Two of these supports, one above the other on the flat steel end panel of a hand-pushed cart, keep a standing gas cylinder from tipping while a tray below carries its weight. The cylinder is 220 mm across, its axis is 145 mm out from the panel, and it must go in from outside; a 20 x 1.5 mm webbing strap passes behind it, round its front, and pulls outward on the support with up to 300 N. The cart rolls over rough workshop floors, and 200 supports are needed a year.

The support has to guide a round cylinder, anchor a strap and stand out from a thin panel. One piece of 3 mm S235 does all three, laser-cut and folded into an upside-down channel 280 mm wide, 100 mm deep and 40 mm high. The two folded sides give it height where it is welded to the panel.

The top has a cut-out of 115 mm radius round the cylinder's axis, which leaves 5 mm of play. The support ends 45 mm before that axis, so the cylinder's widest part stays outside and it can be set straight in. Behind the cut-out 30 mm of metal remains.

Each side has a 5 x 22 mm slot, 22 mm from the panel, so the strap runs behind the cylinder. From the sides' front ends it slants in by 24° to the cylinder, so each half pulls with 150 / cos 24° = 164 N. At the slot it turns a right angle and draws the side inward with as much, 21.5 mm below the middle of the top's sheet. Even if only 20 mm of the side's length bears this, it bends with 164 x 21.5 / (20 x 3² / 6) = 118 MPa, half of S235's yield strength.

The strap turns over the outer edge of each slot, on the side away from the panel, and over the outer edge of each side's front end. Left square from the laser, these edges could chafe it through on rough floors; they need a radius of at least the strap's thickness, 1.5 mm. They are rounded to 2 mm, which leaves 0.5 mm for the scatter of handwork. This is done on the flat blank, before it is folded: all round each slot, and along the front edge as far as the cut-out.

The model, in build123d:

```python
"""Cradle."""

from functools import cache
from build123d import *

CRADLE_W = 280
CRADLE_OUT = 100
CRADLE_H = 40
CRADLE_T = 3
CRADLE_R = 115
STRAP_AT = (-22, -23)
STRAP_SLOT = (5, 22)
STRAP_EDGE_R = 2  # never under the strap's thickness, 1.5
DOWN = (Align.CENTER, Align.CENTER, Align.MAX)


def outline(points, plane=Plane.XY):
    """A sketch through corners (u, v); a third figure rounds the corner or, if negative, chamfers it."""
    with BuildSketch(plane) as sketch:
        with BuildLine():
            Polyline(*[p[:2] for p in points], close=True)
        make_face()
        for u, v, size in (p for p in points if len(p) > 2):
            corner = sketch.vertices().sort_by_distance((u, v, 0))[0]
            if size > 0:
                fillet(corner, size)
            else:
                chamfer(corner, -size)
    return sketch.sketch


def strip(points, t, r, plane=Plane.XY):
    """The section of a bent sheet that lies to the left of a line of corners, with inner radius r."""
    line = [Vector(*p) for p in points]
    ways = [(b - a).normalized() for a, b in zip(line, line[1:])]
    near, far = [], []
    for p, a, b in zip(line, [ways[0], *ways], [*ways, ways[-1]]):
        q = p + Vector(-a.Y - b.Y, a.X + b.X) * (t / (1 + a.dot(b)))
        turn = a.cross(b).Z
        near.append((p.X, p.Y, r + t * (turn > 0)) if abs(turn) > 1e-6 else (p.X, p.Y))
        far.append((q.X, q.Y, r + t * (turn < 0)) if abs(turn) > 1e-6 else (q.X, q.Y))
    return outline(near + far[::-1], plane)


def holes(places, d, depth):
    with Locations(*places):
        Cylinder(d / 2, depth, align=DOWN, mode=Mode.SUBTRACT)


CRADLE_LINE = [(CRADLE_W / 2, -CRADLE_H), (CRADLE_W / 2, 0), (-CRADLE_W / 2, 0), (-CRADLE_W / 2, -CRADLE_H)]
CRADLE_CENTRE = -CRADLE_R - 30


@cache
def make_cradle():
    with BuildPart() as part:
        extrude(strip(CRADLE_LINE, CRADLE_T, CRADLE_T, Plane.YZ), CRADLE_OUT, dir=(-1, 0, 0))
        holes([Pos(CRADLE_CENTRE, 0, 0)], 2 * CRADLE_R, CRADLE_T)
        with BuildSketch(Plane.XZ):  # for the cylinder's strap
            with Locations(STRAP_AT):
                RectangleRounded(*STRAP_SLOT, 1)
        extrude(amount=CRADLE_W, both=True, mode=Mode.SUBTRACT)
        upright = part.edges().filter_by(Axis.Z).group_by(Axis.Y)  # the first and last groups lie on the sides' outer faces
        fillet([e for side in (upright[0], upright[-1]) for e in side.sort_by(Axis.X)[:2]], STRAP_EDGE_R)  # front end and slot, where the strap turns
    return part.part


result = make_cradle()
```
